Each robot vacuum has two driven wheels, so this hub is needed 400,000 times a year. It joins the axle to a soft tyre, 70 mm across and 20 mm wide, which is moulded on it afterwards and should be at least 3 mm thick.

Measure along the axle from the tyre's inner face. The gear case's flat side lies at −1 mm. From it a bearing boss, 24.8 mm across, reaches to +9 mm, so the wheel must surround it. Below and behind the axle the case reaches only 23 mm from the axle's centre. The bearing's inner ring turns with the axle. Beyond it the axle has a hexagon, 8 mm across flats, which ends at 14.9 mm and has a pilot for a 2.9 mm tapping screw.

A wheel carries 22 N and passes a peak torque of 1 N m. Hair and grit from the floor must be kept away from the bearing. Nothing may stand out past the tyre's outer face.

The bearing boss reaches 9 mm into the wheel, so the hub is a cup that opens toward the gear case. Its rim, 62 mm across with a 2 mm wall, runs 1 mm outside the case's flat side, but this leaves hair a narrow gap only where the case reaches out to the rim. Below and behind the axle the case ends at 23 mm radius and the rim starts at 29 mm, so the cup is open by 6 mm there, and with the rim alone hair could reach the bearing. The web therefore carries a ring round the bearing boss, 27 mm across inside with a wall of 1.5 mm on average, which ends level with the rim, 1 mm from the case. Hair can still wind round the outside of this ring, but to reach the bearing it must pass the 1 mm gap and then 9 mm along the boss, where the ring leaves (27 − 24.8) / 2 = 1.1 mm.

ABS is stiff enough here and is injection moulded; the finished hub then goes into the tyre's mould. At 31 mm radius it leaves 4 mm of tyre.

The centre boss starts at 9.3 mm, 0.3 mm clear of the bearing. Its hexagonal socket is 8.06 mm across and ends at 14.9 mm, so the screw pulls the socket's floor onto the axle's end. Peak torque puts about 1,000 / (6 × 1.5) = 110 N on half of each flat, some 13 mm², or 9 MPa.

The web is 2.2 mm thick and is sunk 2.6 mm below the tyre's face in the middle, which hides the screw head. It steps outward near the rim.

The model, in build123d:

```python
"""Wheel hub."""

import math
from build123d import *

DRAFT = 0.6
COVE = 0.9  # the radius of inside corners
CLEAR_D = 3.2
RADIUS = 175
WHEEL_W = 20
HUB_R = 31
END_FLOAT = 0.3  # between a hub and its bearing
RING_R = 13.5  # inside of the ring round the bearing boss


def polar(r, angle, about=(0, 0)):
    return about[0] + r * math.cos(math.radians(angle)), about[1] + r * math.sin(math.radians(angle))


def outline(*corners):
    """A polygon; a third number rounds that corner, with an arc, or with a parabola from RADIUS up."""
    if sum(a[0] * b[1] - a[1] * b[0] for a, b in zip(corners, corners[1:] + corners[:1])) < 0:
        corners = corners[::-1]
    points, runs = [Vector(c[0], c[1]) for c in corners], []
    for k, corner in enumerate(corners):
        here = points[k]
        back, on = (points[k - 1] - here).normalized(), (points[(k + 1) % len(points)] - here).normalized()
        if len(corner) > 2 and corner[2]:
            half = math.radians(back.get_angle(on)) / 2
            leg, sag = corner[2] / math.tan(half), corner[2] / math.sin(half) - corner[2]
            runs.append([here + back * leg, here + (back + on).normalized() * sag * (corner[2] < RADIUS), here + on * leg])
        else:
            runs.append([here])
    edges = []
    for corner, run, following in zip(corners, runs, runs[1:] + runs[:1]):
        if len(run) > 1:
            edges.append(Edge.make_three_point_arc(*run) if corner[2] < RADIUS else Edge.make_bezier(*run))
        if (following[0] - run[-1]).length > 1e-6:
            edges.append(Edge.make_line(run[-1], following[0]))
    return upward(Face(Wire(edges)))


def upward(face):
    return face if face.normal_at().Z > 0 else -face


def disc(d, at=(0, 0)):
    return Face(Wire.make_circle(d / 2, Plane((at[0], at[1], 0))))


def discs(d, points):
    return [disc(d, p) for p in points]


def hexagon(across):
    return outline(*[polar(across / math.sqrt(3), 60 * k) for k in range(6)])


def drafted(face, z0, z1, draft=DRAFT, on=Plane.XY):
    """The face drawn from z0 to z1, narrowing on the way."""
    rise = Vector(0, 0, abs(z1 - z0))
    solid = Solid.extrude_taper(face, rise, draft) if draft else Solid.extrude(face, rise)
    return on * Pos(0, 0, z0) * (solid if z1 > z0 else solid.mirror(Plane.XY))


def pad(faces, z0, z1, draft=DRAFT, on=Plane.XY, mode=Mode.ADD):
    add([drafted(face, z0, z1, draft, on) for face in (faces if isinstance(faces, list) else [faces])], mode=mode)


def pocket(faces, z0, z1, draft=DRAFT, on=Plane.XY):
    pad(faces, z0, z1, draft, on, Mode.SUBTRACT)


def holes(d, points, z0, z1, on=Plane.XY):
    pocket(discs(d, points), z0, z1, 0, on)


def spun(face, at=(0, 0)):
    """The (r, z) section turned about an upright axis."""
    return Pos(at[0], at[1]) * Solid.revolve(Plane.XZ * face, 360, Axis.Z)


def turn(*corners, at=(0, 0), mode=Mode.ADD):
    add(spun(outline(*corners), at), mode=mode)


with BuildPart() as hub:
    turn((HUB_R - 2, 0), (HUB_R, 0), (HUB_R - 0.25, WHEEL_W - 0.8), (24, WHEEL_W - 0.8), (21, WHEEL_W - 2.6), (0, WHEEL_W - 2.6), (0, 9 + END_FLOAT), (6.2, 9 + END_FLOAT), (6.5, WHEEL_W - 4.8, COVE),
         (RING_R - 0.2, WHEEL_W - 4.8, COVE), (RING_R, 0), (RING_R + 1.3, 0), (RING_R + 1.5, WHEEL_W - 4.8, COVE),  # this ring keeps hair from the bearing
         (21.6, WHEEL_W - 4.8),
         (24.6, WHEEL_W - 2.6), (HUB_R - 2.2, WHEEL_W - 2.6, COVE))
    pocket(hexagon(8.06), 9, 14.9)  # the screw draws its floor onto the axle's end
    holes(CLEAR_D, [(0, 0)], 0, WHEEL_W)

result = hub.part
```
